Three cable sockets need a home beside a robot's fixed motor mount, with the plugs going in from above.

The mount's side is an upright face, 60 mm long. It has two M4 threads, 36 mm apart about its middle, 37 mm above the base.

Each socket has an M16 barrel 13 mm long, with a flat 7 mm from its centre that must stop it turning. Its 20 mm flange sits below the panel and its tail hangs 20 mm lower; a nut 19 mm across flats and 3 high holds it from above. The plug then needs 7.5 mm of thread. Plugs are 19 mm thick, and fingers must get between them. The thickest cable needs 36 mm between tail and base to turn.

An earth terminal with an M4 screw goes on the same piece. Allow 50 N of push on any socket. Indoors. Yearly need: 300.

An angle of sheet steel, laser cut and bent once, gives both faces and cuts the flatted holes in the same pass. DC01 is zinc plated, so the earth terminal finds a conducting face.

The barrel sets the thickness: 13 − 3 − 7.5 = 2.5 mm. The top face stands 60 mm above the base, which leaves 37.5 under the tails.

The shelf is 58 wide and reaches out 72. The sockets form a triangle about 34 mm apart, which leaves 15 mm between plugs. Their holes are 16.3 mm with the flat at 7.15, so 0.15 mm of play a side. A clinch nut near the bend takes the earth screw.

A 50 N push on the outermost socket, 58 mm out, bends the upright leg with 2.9 N m. Over (58 − 9) × 2.5² / 6 = 51 mm³ at its screw holes that is 57 MPa, well within mild steel. The leg runs 9 mm below its screws to give them a lever.

CAD program (FreeCAD, mm):

```python
"""Socket plate. x = 0 is the mount's face and y = 0 its middle; z = 0 is the shelf's top, 60 mm above the base."""

import math
import FreeCAD as App
import Part
from FreeCAD import Vector

UP = Vector(0, 0, 1)
RIGHT = Vector(1, 0, 0)
BACK = Vector(0, 1, 0)
CLEAR = {2.5: 2.9, 3: 3.4, 4: 4.5, 5: 5.5, 6: 6.6}
SOCKET_PLATE = (58, 72, 32)
SOCKET_D = 16
SOCKET_FLAT = 7
SOCKET_PLAY = 0.15
SOCKETS = {"Head": (-58, -17), "Y": (-24, -17), "X": (-41, 13)}
SOCKET_SCREWS, SOCKET_BOND = (36, -23), (-17, 19)
THICK = 2.5
CLINCH_HOLE = 5.4


def pair(gauge, middle=0):
    return [middle - gauge / 2, middle + gauge / 2]


def flatted(play=0):
    """A socket's barrel, or with play its hole: the flat keeps it from turning."""
    r = SOCKET_D / 2 + play
    barrel = Part.makeCylinder(r, THICK)
    return barrel.cut(Part.makeBox(SOCKET_D, 2 * r, THICK, Vector(SOCKET_FLAT + play, -r, 0)))


def folded(width, length, height, t):
    """An angle of sheet below z = 0 and behind x = 0, bent with an inner radius of t."""
    y = -width / 2
    middle = -2 * t  # of the bend, in x and z

    def bend(r):
        a = middle + r * math.sqrt(0.5)
        return Part.Arc(Vector(middle + r, y, middle), Vector(a, y, a), Vector(middle, y, middle + r))

    def line(a, b):
        return Part.LineSegment(Vector(a[0], y, a[1]), Vector(b[0], y, b[1]))

    section = [
        line((0, -height), (0, middle)),
        bend(2 * t),
        line((middle, 0), (-length, 0)),
        line((-length, 0), (-length, -t)),
        line((-length, -t), (middle, -t)),
        bend(t),
        line((-t, middle), (-t, -height)),
        line((-t, -height), (0, -height)),
    ]
    return Part.Face(Part.Wire([curve.toShape() for curve in section])).extrude(BACK * width)


plate = folded(*SOCKET_PLATE, THICK)

holes = [flatted(SOCKET_PLAY).translated(Vector(x, y, -THICK)) for x, y in SOCKETS.values()]
# clinch nut
holes.append(Part.makeCylinder(CLINCH_HOLE / 2, THICK, Vector(*SOCKET_BOND, -THICK), UP))
# screws
for y in pair(SOCKET_SCREWS[0]):
    holes.append(Part.makeCylinder(CLEAR[4] / 2, THICK, Vector(-THICK, y, SOCKET_SCREWS[1]), RIGHT))

result = plate.cut(holes)
Part.show(result)
```
